One side of a steered wheel's fork, the side that comes off for a tyre change. 120 a year.

Datum: the axle's centre, y up, seen from outside. Inner face 75 mm from the wheel's middle.

| Neighbour | Interface |
|---|---|
| Stub axle, from outside | neck 99.98; flange 170 × 12, six M10 × 30 screws on a 146 circle |
| Two spacer blocks, inside | at (±120.5, 141), 35 × 34; spigots 23.98 × 5, M16 threads |
| Tie bar, inside | at (−180, 0), 35 diameter, M16 thread |
| Steering plate, above | underside at y = 158 |

A skidding wheel lifts the stub with up to 40 kN and pushes it outward with 17 kN. This plate's seat must return to the axis of the opposite seat within 3 minutes of arc after every removal. Stay within 110 mm below the axle, for floor clearance. Dusty and damp.

Repeatable alignment decides how this is made. The outline is plasma-cut from 30 mm S355, and the outer face is milled flat for the stub's flange. Then, with the plate lying on that face, the inner face (to 25 mm thick), the 100 mm stub seat, both 24 mm spigot seats and the top edge are milled in one set-up, so their positions don't depend on re-clamping. Rolled faces won't do: 3 minutes is only 0.12 mm over the 141 mm from the blocks down to the tie bar. Spigots have 0.02 mm of play, and their seats are 6 mm deep for 5 mm spigots, so the faces meet first.

Thickness gives the stub's neck a 24 mm long seat behind the 1 mm lead-in, and the M10 screws 18 mm of thread after the 12 mm flange.

The M16 screws pass through 17.5 mm holes, because the spigots do the locating. All of them are reached from outside.

The foot is a 95 mm radius round the axle, 15 mm inside the floor limit. The top spreads to 276 mm over the blocks, and a tail runs out to x = −205 for the tie bar. Lead-ins help the plate onto its spigots and the stub into its seat.

CAD program (OpenSCAD, mm):

```openscad
// Brake plate.

$fn = 180;

WHEEL_D = 300;
AXLE_Z = WHEEL_D / 2;
STUB_D = 100;
FORK_T = 25;
FORK_R = 95;
FORK_HALF = 138;
BLOCK_W = 35;
BLOCK_H = 34;
TIE_X = 180;
TIE_EDGE = 25;
BLOCK_SPIGOT = 24;
BLOCK_SEAT = 6;
BLOCK_X = FORK_HALF - BLOCK_W / 2;
STUB_CIRCLE = 73;
MOUNT_Z = 308;
CLEAR_16 = 17.5;
eps = 0.01;

function polar(r, angle) = [r * cos(angle), r * sin(angle)];
function circle_of(r, count) = [for (k = [0 : count - 1]) polar(r, 360 * k / count)];

STUB_SCREWS = circle_of(STUB_CIRCLE, 6);

module bore(d, low, high, at = [[0, 0]]) {
    for (p = at)
        translate([p.x, p.y, low])
            cylinder(d = d, h = high - low);
}

// A chamfer at the mouth of a hole in a face that looks up (1) or down (-1).
module lead_in(d, z, size, at = [[0, 0]], side = 1) {
    for (p = at)
        translate([p.x, p.y, z])
            mirror([0, 0, side > 0 ? 0 : 1])
                translate([0, 0, -size - eps])
                    cylinder(r1 = d / 2 - eps, r2 = d / 2 + size + eps, h = size + 2 * eps);
}

FORK_TOP = MOUNT_Z - AXLE_Z;
BLOCK_SCREWS = [for (s = [-1, 1]) [s * BLOCK_X, FORK_TOP - BLOCK_H / 2]];
tail = -1;

function handed(points) = [for (p = points) [tail * p.x, p.y]];

module outline() {
    polygon(handed(concat(
        [
            [TIE_X + TIE_EDGE, -TIE_EDGE],
            [TIE_X + TIE_EDGE, TIE_EDGE],
            [FORK_HALF, FORK_TOP],
            [-FORK_HALF, FORK_TOP],
            [-FORK_HALF, FORK_TOP - 50]
        ],
        [for (a = [200 : 2 : 290]) polar(FORK_R, a)]
    )));
}

difference() {
    linear_extrude(FORK_T) outline();
    bore(STUB_D, -eps, FORK_T + eps);
    lead_in(STUB_D, FORK_T, 1);
    bore(10, -eps, FORK_T + eps, STUB_SCREWS);
    bore(CLEAR_16, -eps, FORK_T + eps, concat(BLOCK_SCREWS, handed([[TIE_X, 0]])));
    bore(BLOCK_SPIGOT, -eps, BLOCK_SEAT, BLOCK_SCREWS);  // H7, bored in one set-up with the seat
    lead_in(BLOCK_SPIGOT, 0, 0.5, BLOCK_SCREWS, -1);
}
```
